Four small gearboxes in a floor robot start with the same gear on the motor's shaft, and I want one part for all of them. The shaft is steel, 2.3 mm in diameter and knurled. Measured from the motor's face, its bearing boss ends at 2 mm and the shaft at 6.8 mm.

The gear drives an acetal wheel with 43 teeth, module 0.7, pressure angle 20 degrees, profile shift -0.3, at a centre distance of 18.9 mm. In three boxes the wheel lies from 2.5 to 5 mm, in the fourth from 2.5 to 6.5 mm.

The worst torque is about 35 mN m, in the fourth box when its brush jams; the others see about 16 mN m. Speeds reach 8,400 rpm, in both directions, with grease. It must not slip or creep along the shaft. 400,000 a year.

The centre distance leaves 18.9 x 2 / 0.7 - 43 = 11 teeth. So few would be undercut; a profile shift of +0.3 thickens their roots, and matches the wheel's -0.3 so that the centres stay standard. The roots are fully rounded.

At 35 mN m the tooth force is 0.035 / 0.00385 = 9.1 N. Over a 4 mm face, with a form factor of about 0.3, that is 11 MPa, which moulded nylon carries easily. Nylon on acetal also runs better than acetal on itself.

A length of 4.3 mm covers the widest wheel with 0.3 mm over, so one mould serves all four boxes; in the other three the extra length runs free.

The bore is 0.08 mm smaller than the shaft, and the knurl bites into it. About 2 mm of material remains between bore and tooth root, so the press fit does not split it. It is a plain straight gear, with a pin gate in its face.

The model, in FreeCAD:

```python
"""Pinion. Its end at z = 0 is toward the motor, and is pressed on to 2.4 mm from the motor's face."""

import math
import FreeCAD as App
import Part
from FreeCAD import Vector

MODULE = 0.7
PINION = 11
SHIFT = 0.3
OVERLAP = 0.3
ROLLER_FACES = (4, 4)
MOTOR_SHAFT = 2.3


def tan(degrees):
    return math.tan(math.radians(degrees))


def polar(r, degrees):
    return Vector(r * math.cos(math.radians(degrees)), r * math.sin(math.radians(degrees)), 0)


def teeth(count, shift=0.0, thinned=0.06):
    """An involute spur gear of 20 degrees with fully rounded roots, and a tooth on +x."""
    pitch = MODULE * count / 2
    base, root = pitch * math.cos(math.radians(20)), pitch - MODULE * (1.25 - shift)
    tip = pitch + MODULE * (shift + (0.9 if shift > 0 else 1))
    involute = lambda r: math.sqrt((r / base) ** 2 - 1) - math.acos(base / r)
    half = lambda r: math.degrees((MODULE * (math.pi / 2 + 2 * shift * tan(20)) - thinned) / (2 * pitch) + involute(pitch) - involute(max(r, base)))
    low = base if base > root + 0.05 else root
    radii, foot = (low, (low + tip) / 2, tip), min(low, root + MODULE / 2)
    gap = 360 / count - 2 * half(low)
    edges = []
    for a in (k * 360 / count for k in range(count)):
        up, down = ([polar(r, a + s * half(r)) for r in radii] for s in (-1, 1))
        edges += [Part.Arc(*up).toShape(), Part.makeLine(up[2], down[2]), Part.Arc(*down[::-1]).toShape()]
        sides = a + half(low), a + half(low) + gap
        if low > foot:
            edges.append(Part.makeLine(polar(low, sides[0]), polar(foot, sides[0])))
        edges.append(Part.Arc(polar(foot, sides[0]), polar(foot * (1 - math.radians(gap) / 2), a + 180 / count), polar(foot, sides[1])).toShape())
        if low > foot:
            edges.append(Part.makeLine(polar(foot, sides[1]), polar(low, sides[1])))
    return Part.Face(Part.Wire(edges))


height = ROLLER_FACES[0] + OVERLAP
gear = teeth(PINION, SHIFT).extrude(Vector(0, 0, height))
bore = Part.makeCylinder((MOTOR_SHAFT - 0.08) / 2, height)

result = gear.cut(bore)
Part.show(result)
```
